A robot thumb presses objects against the fingers with 11 to 20 N, at its drive's peak with up to 35 N, and its tip may be pushed with 25 N; this piece is what touches them. The datum is the thumb's end joint, with z toward the tip and x toward the gripping side. Underneath are two hard plastic half covers, together 21 mm wide, that meet on the middle plane. Seen from the side their edge runs through (x, z) = (6.5, 12.2), (5.1, 19.2), (2, 24.7), (−2.6, 26.7) and (−6.8, 26.2) mm, and on toward (−15, 31) as far as the covers' back at x = −12. At the lower end a ledge runs from (6.5, 12.2) out to the covers' front at (9.6, 13.1). Along the joint they leave a slot 3.6 mm wide in a wall 0.8 mm thick, from x = −7 round into the ledge as far as x = 8. The piece wears, so a user must be able to swap it with a screwdriver. Indoor use, 200 a year.

Grip and wear ask for rubber, and nitrile stands abrasion well. It is compression moulded in a simple press mould, parted on the middle plane, where the shape is widest in side view.

For a change without glue, a T-rib follows the covers' edge: a 4 mm stem that the 3.6 mm slot squeezes by 10 %, and a 6.6 mm head, 0.9 mm thick, behind the wall. With one half cover off, the pad comes out. The rib runs on into the ledge at the lower end, so that lip can't lift.

The gripping face is a 16.7 mm arc that runs into a 6.4 mm tip. About 5 mm of rubber lies over the flat of the thumb and 8 mm at the end, enough to settle round an object. The pad is 21.6 mm wide, slightly proud of the covers, and curls over them at the back. Low pyramids, 0.2 mm high and 1.6 mm apart, cover face and flanks for grip.

The model, in build123d:

```python
"""Thumb tip pad."""

import math
from collections import namedtuple
from build123d import *

Skin = namedtuple("Skin", "rows half rear_r front_r")
THUMB_TIP_SKIN = Skin([(0, -13, 9.8), (32, -11.8, 9.4)], 10.5, 7, 3)
THUMB_TIP_EDGE = [(6.5, 12.2), (5.1, 19.2), (2, 24.7), (-2.6, 26.7), (-6.8, 26.2), (-15, 31)]
THUMB_CROWN = ((-6.5, 28.2), 6.4, -1, 16.7, 6)
KEY_STEM = 4
KEY_HEAD = 6.6
KEY_T = 0.9
TIP_WALL = 0.8
KEY_BACK = -7
KEY_TOE = 1.5
NAIL_LIP = -115
PIP = 1.2
PIP_H = 0.2
PIP_PITCH = 1.6


def polar(r, angle, z=0):
    return r * math.sin(math.radians(angle)), z + r * math.cos(math.radians(angle))


def outline(corners, plane=Plane.XZ):
    """Tangent lines round circles (x, y, radius), anticlockwise; a negative radius is an inside corner, 0 a sharp one."""
    runs = []
    for (x0, y0, r0), (x1, y1, r1) in zip(corners, corners[1:] + corners[:1]):
        a, b = Vector(x0, y0), Vector(x1, y1)
        out = (b - a).normalized().rotate(Axis.Z, -math.degrees(math.acos((r0 - r1) / (b - a).length)))
        runs.append((a + out * r0, b + out * r1))
    with BuildSketch(plane) as sketch:
        with BuildLine():
            for (a, b), (c, _) in zip(runs, runs[1:] + runs[:1]):
                Line(a, b)
                if (c - b).length > 1e-6:
                    TangentArc(b, c, tangent=b - a)
        make_face()
    return sketch.sketch


def window(x0, y0, x1, y1, plane=Plane.XZ, r=0):
    return outline([(x0 + r, y0 + r, r), (x1 - r, y0 + r, r), (x1 - r, y1 - r, r), (x0 + r, y1 - r, r)], plane)


def pip():
    """One low pyramid of the pads' grip texture, sunk a little into z = 0."""
    with BuildPart() as part:
        loft([window(-PIP / 2, -PIP / 2, PIP / 2, PIP / 2, Plane.XY.offset(-0.05)).face(), Vertex(0, 0, PIP_H)], ruled=True)
    return part.part


def under_pad(edge, inset=0.0):
    """Side view of a tip shell, up to the edge of its pad."""
    curve = Edge.make_spline(edge)
    points = [Vector(p) + curve.tangent_at(Vector(p)).rotate(Axis.Z, 90) * inset for p in edge]
    step = points[0] - Vector(0, inset)
    with BuildSketch(Plane.XZ) as sketch:
        with BuildLine():
            Spline(*points)
            Polyline(points[-1], (-16, -1), (14, -1), (14, step.Y + 2.2), *([step] if inset else []), points[0])
        make_face()
    return sketch.sketch


def key_reach(edge, grow=0.0):
    return window(KEY_BACK - grow, edge[0][1] - TIP_WALL - KEY_T - 0.8, edge[0][0] + KEY_TOE + grow, 40)


def pad_key(edge):
    """The T-rib under a tip pad that its two shells close on; it runs round into the ledge, so that the pad's lower lip can't lift."""
    with BuildPart() as key:
        extrude(under_pad(edge), KEY_STEM / 2, both=True)
        extrude(under_pad(edge, TIP_WALL), KEY_HEAD / 2, both=True)
        extrude(under_pad(edge, TIP_WALL + KEY_T), KEY_HEAD, both=True, mode=Mode.SUBTRACT)
        extrude(key_reach(edge), KEY_HEAD, both=True, mode=Mode.INTERSECT)
    return key.part


skin = THUMB_TIP_SKIN
edge = THUMB_TIP_EDGE
crown = THUMB_CROWN

tip, tip_r, blend, belly_r, edge_r = crown
tip, half = Vector(tip), skin.half + 0.3
belly = tip - Vector(polar(belly_r - tip_r, blend))
on = lambda centre, r, angle: centre + Vector(polar(r, angle))
shell_side = under_pad(edge, -0.8).face()
pips = []
for row in range(10):  # rows of pips from the middle, round the edge and down the flank
    past = max(row * PIP_PITCH - half + edge_r, 0)
    bend = min(past / edge_r, math.pi / 2)
    y, drop = row * PIP_PITCH - past + edge_r * math.sin(bend), edge_r * (1 - math.cos(bend) - bend) + past
    for centre, r, end in ((belly, belly_r - drop, 110), (tip, tip_r - drop, -90)):
        count = int(math.radians(abs(end - blend)) * r / PIP_PITCH) if r > PIP_PITCH else 0
        for angle in (blend + (end - blend) * (k + 0.5) / count for k in range(count)):
            spot = on(centre, r, angle)
            if not shell_side.is_inside((spot.X, 0, spot.Y)):
                pips += [Pos(spot.X, way * y, spot.Y) * Rot(0, angle, 0) * Rot(-way * math.degrees(bend), 0, 0) for way in (1, -1)[:row + 1]]
with BuildPart() as pad:
    with BuildSketch(Plane.XZ):
        with BuildLine():
            foot, nail = on(belly, belly_r, math.degrees(math.acos((edge[0][1] - 1 - belly.Y) / belly_r))), on(tip, tip_r, NAIL_LIP)
            RadiusArc(on(belly, belly_r, blend), foot, belly_r)
            RadiusArc(nail, on(tip, tip_r, blend), tip_r)
            Polyline(nail, (nail.X + (nail.Y - foot.Y) / math.tan(math.radians(NAIL_LIP)), foot.Y), foot)
        make_face()
    extrude(amount=half, both=True)
    fillet([e for e in pad.edges() if abs(e.center().Y) > half - 0.01 and e.center().Z > foot.Y + 0.1], edge_r)
    extrude(under_pad(edge), 12, both=True, mode=Mode.SUBTRACT)
    add(pad_key(edge))
    with Locations(*pips):
        add(pip())

result = pad.part
```
